- Purpose: carries the two outlet connections of an air valve on the front face of its body.
- Datum: middle of that face, x along the valve, y across its 18 mm width.
- Each outlet leaves the body through two windows of 9.8 × 4.2 mm, at x ±9.6 and y ±4.3. The two outlets must be sealed from each other and from outside.
- Customers screw in two G1/4 fittings with 17 mm hexagons, side by side.
- The body has M3 threads, 6.8 mm deep, at (22.2, 3.4) and (−22.2, −3.4).
- M4 mounting screws with 7 mm heads, at (22.5, −6.4) and (−22.5, 6.4), must stay reachable from the front.
- Sealing: a moulded gasket of 1 mm rubber cord, shaped to suit.
- Pressure to 7 bar, fitting torque, painted like the body; 200,000 a year.

A 17 mm hexagon is 19.6 mm across its corners, so the ports stand 20 mm apart. Their bosses are 17.9 mm wide, which fits the valve's width and leaves about 2.2 mm of wall outside the G1/4 thread. The bosses rise to 15 mm, for 12.5 mm of thread, with a web between them; the block itself is 9 mm.

The gasket groove runs as a 14.6 mm square loop round each pair of windows, with a bar between, so one gasket seals both. It is 0.8 mm deep, which squeezes the 1 mm cord by 20% when metal meets metal.

At 7 bar the loops enclose about 390 mm² and push with 274 N, or 137 N a screw. Bending beside the ports comes to about 10 MPa.

The screw ears sit at opposite corners, and the other two corners are cut away past the mounting screws' heads.

Die casting suits the volume and gives bosses, ears and web in one shot. Both faces, groove, ports and screw holes are then machined.

The part in CadQuery (millimetres):

```python
"""Port block."""

import cadquery as cq

G14 = (13.157, 1.337, 11.8)
CAST_DRAFT, CORE_DRAFT = 1.5, 2.5
BODY_T = 18
PORT_CHAMFER = 0.4
G14_DEPTH = 12.5
GROOVE_W = 1.5
GROOVE_DEPTH = 0.8
GASKET_D = 14.6
LOOP_CORNER = 4.5
OUTLET_X, BLOCK_H, BOSS_H, BOSS_D = 10, 9, 15, 17.9
BLOCK_END, EAR_ROOT, EAR_END, EAR_W = 16.8, 20.2, 25.4, 11.2
BLOCK_SCREWS = [(22.2, 3.4), (-22.2, -3.4)]  # x, y


def pocket(start, width, height, depth, radius, angle):
    """A drafted prism with round corners; width lies along x."""
    outline = cq.Sketch().rect(width, height).vertices().fillet(radius).reset()
    return cq.Workplane("XY", origin=start).placeSketch(outline).extrude(depth, taper=angle)


def port(at, thread, length, depth):
    """A chamfered pipe thread, with its core hole running on through the block."""
    r, core = thread[0] / 2, thread[2] / 2
    profile = [(0, 0), (r + PORT_CHAMFER, 0), (r, -PORT_CHAMFER), (r, -length), (core, -length), (core, -depth), (0, -depth)]
    return cq.Workplane("XZ", origin=at).polyline(profile).close().revolve(360, (0, 0, 0), (0, 1, 0))


def port_seal_line(width):
    """A loop round each outlet, and a bar between them."""

    def rounded(size, radius):
        return (
            cq.Workplane("XY")
            .pushPoints([(-OUTLET_X, 0), (OUTLET_X, 0)])
            .rect(size, size)
            .extrude(GROOVE_DEPTH)
            .edges("|Z")
            .fillet(radius)
        )

    return (
        cq.Workplane("XY")
        .rect(2 * OUTLET_X, width)
        .extrude(GROOVE_DEPTH)
        .union(rounded(GASKET_D + width, LOOP_CORNER + width / 2))
        .cut(rounded(GASKET_D - width, LOOP_CORNER - width / 2))
    )


def block_casting():
    half = [(EAR_ROOT, BODY_T / 2 - EAR_W), (EAR_END, BODY_T / 2 - EAR_W), (EAR_END, BODY_T / 2), (-BLOCK_END, BODY_T / 2)]
    points = half + [(-x, -y) for x, y in half]
    outline = (
        cq.Sketch()
        .polygon(points + points[:1])
        .vertices(cq.selectors.BoxSelector((-EAR_END + 1, -BODY_T, -1), (EAR_END - 1, BODY_T, 1)))
        .fillet(2)
        .reset()
        .vertices(">X or <X")
        .fillet(0.8)
        .reset()
    )
    block = cq.Workplane("XY", origin=(0, 0, BLOCK_H)).placeSketch(outline).extrude(-BLOCK_H, taper=CAST_DRAFT)

    # the bosses, blended into the block
    height, rim = BOSS_H - BLOCK_H, BOSS_D / 2 - 0.15
    boss = (
        cq.Sketch()
        .polygon([(0, 0), (BOSS_D / 2 + 0.9, 0), (BOSS_D / 2, 0.7), (rim, height - 0.4), (rim - 0.4, height), (0, height), (0, 0)])
        .vertices(cq.selectors.NearestToPointSelector((BOSS_D / 2, 0.7, 0)))
        .fillet(1.5)
        .reset()
    )
    bosses = (
        cq.Workplane("XZ", origin=(OUTLET_X, 0, BLOCK_H))
        .placeSketch(boss)
        .revolve(360, (0, 0, 0), (0, 1, 0))
        .mirror("YZ", union=True)
        .intersect(pocket((0, 0, BLOCK_H), 2 * EAR_END, BODY_T, height, 1, CAST_DRAFT))
    )
    return block.union(bosses).union(pocket((0, 0, BLOCK_H), 7, 6.4, BOSS_H - BLOCK_H - 0.6, 0.8, CORE_DRAFT))


block = block_casting()
for x in (-OUTLET_X, OUTLET_X):
    block = block.cut(port((x, 0, BOSS_H), G14, G14_DEPTH, BOSS_H))
block = block.cut(cq.Workplane("XY").pushPoints(BLOCK_SCREWS).circle(1.7).extrude(BOSS_H))
block = block.cut(port_seal_line(GROOVE_W))

result = block
```
